Two sliders in a door handle are pinched together by finger and thumb; each draws one latch rod by 11 mm. Design the slider.

Datum: the handle's middle and the door's face. The housing is 27.4 mm wide inside at the face, narrowing by 1 degree a side. Its opening is 20 mm wide, from 24 to 57 mm. Stops stand at 42.1 mm, where the slider rests, and at 10.9 mm. They stand in pairs, the outer ones 23.4 mm apart and the inner ones, which guide the spring, 10.2 mm. The housing's top is 10.3 mm up at the outer stop. It arches: its underside is 10.3 mm up at the opening's inner end, and higher toward the middle. The door has a window 23 mm wide from 15.5 to 59.5 mm.

A spring, 9 mm outside and 7.4 inside, lies 5 mm above the face between the two sliders, 44 mm long at rest, and pushes with up to 14.5 N. The rod's flat eye is fixed with a 2.9 mm tapping screw at 31 mm, its near face 7.7 mm behind the door's face. 12,000 a year.

The slider runs dry in a plastic housing, so it is moulded in acetal, with 1.6 mm walls, and 1.3 to 1.5 mm at the ends of body and cup. The two sliders of a handle are the same part turned round.

Its body runs from 22 to 42 mm at rest, which leaves 44 mm for the spring and gives 11 mm to the inner stop. It is 26.6 mm wide at the parting line, which leaves 0.3 mm a side in the housing. A pad 19.4 mm wide fills the opening's width and ends 9.9 mm up, just below the housing's top.

The fingertip goes into a cup, 18 × 15 mm inside, which reaches through the door's window to 5.2 mm behind the face. That gives the finger a wall to push on.

A tongue 6.4 mm wide and 6 mm long seats the spring. The mould parts at the spring's axis, so the tongue needs no side core. The screw boss ends at the rod's eye, and ribs tie it to the walls at both ends.

CAD program (CadQuery, mm):

```python
"""Trigger. Slider with a finger cup, as it rests in the handle; the mould parts at the spring's axis."""

import cadquery as cq

PIN_D = 8.7
HANDLE_W = 31
WALL, DRAFT, PIN_DRAFT = 1.8, 1, 0.6
OPENING_W = 20
PAD_END = 42
CUP_END = 57
PLAY = 0.3
INNER_R, TAPER_GAP = 0.6, 0.1  # inside corners; what draft takes up over a trigger's height
TRIGGER_START, TRIGGER_WALL, PAD_H, CUP_BACK, STAY_T = 22, 1.6, 9.9, 5.2, 1
CUP_W, SLIDER_W = OPENING_W - 2, HANDLE_W - 2 * (WALL + PLAY + TAPER_GAP)
BOSS_D = 6
PILOT_D = 2.4
EYE_Y = 31
SPRING_Z = 5
TONGUE_W, TONGUE_L, TONGUE_T = 6.4, 6, 2  # seats the spring
ROD_D = 5
FLAT_T = 0.4 * ROD_D

w = TRIGGER_WALL
seat, boss_l, slider_l = FLAT_T / 2 - PIN_D, PIN_D - FLAT_T / 2 + PAD_H - w, PAD_END - TRIGGER_START
slider_y, cup_y, pad_w = (TRIGGER_START + PAD_END) / 2, (PAD_END + CUP_END) / 2, OPENING_W - 2 * PLAY


def drafted_block(width, length, radius, y, z, height):
    """Block with rounded corners that narrows away from its sketch at z."""
    profile = cq.Sketch().rect(width, length).vertices().fillet(radius)
    return cq.Workplane("XY", origin=(0, y, z)).placeSketch(profile).extrude(height, taper=DRAFT)


trigger = (
    drafted_block(SLIDER_W, slider_l, 0.5, slider_y, SPRING_Z, -SPRING_Z)
    .union(drafted_block(pad_w, slider_l, 1.5, slider_y, SPRING_Z, PAD_H - SPRING_Z))
    .faces(">Z")
    .edges()
    .fillet(1)
)
for width, height in ((SLIDER_W, SPRING_Z), (pad_w, PAD_H)):
    trigger = trigger.cut(
        drafted_block(width - 2 * w, slider_l - 2 * (w - 2 * TAPER_GAP), INNER_R, slider_y, 0, height - w)
    )

cup = drafted_block(
    CUP_W + 2 * w, CUP_END - PAD_END + 2 * (w - PLAY), 1.5, cup_y, SPRING_Z, -SPRING_Z - CUP_BACK
)
cup_hollow = (
    drafted_block(CUP_W, CUP_END - PAD_END, 1, cup_y, SPRING_Z, w - SPRING_Z - CUP_BACK)
    .faces("<Z")
    .edges()
    .fillet(INNER_R)
)
trigger = trigger.union(cup).cut(cup_hollow)

boss = cq.Workplane("XY", origin=(0, EYE_Y, seat)).circle(BOSS_D / 2).extrude(boss_l, taper=-PIN_DRAFT)
trigger = trigger.union(boss)
for start, end, low in ((TRIGGER_START + w / 2, EYE_Y, 0), (EYE_Y, PAD_END - w / 2, -CUP_BACK)):  # ribs tie the boss to both walls
    rib = (
        cq.Workplane("XY", origin=(0, (start + end) / 2, low))
        .rect(STAY_T, end - start)
        .extrude(PAD_H - w - low, taper=-PIN_DRAFT)
    )
    trigger = trigger.union(rib)
pilot = cq.Workplane("XY", origin=(0, EYE_Y, seat)).circle(PILOT_D / 2).extrude(boss_l, taper=PIN_DRAFT)
trigger = trigger.cut(pilot)

tongue = cq.Workplane("XY", origin=(0, TRIGGER_START - TONGUE_L, SPRING_Z)).box(
    TONGUE_W, TONGUE_L + 0.5, TONGUE_T, centered=(True, False, True)
)
result = trigger.union(tongue)
```
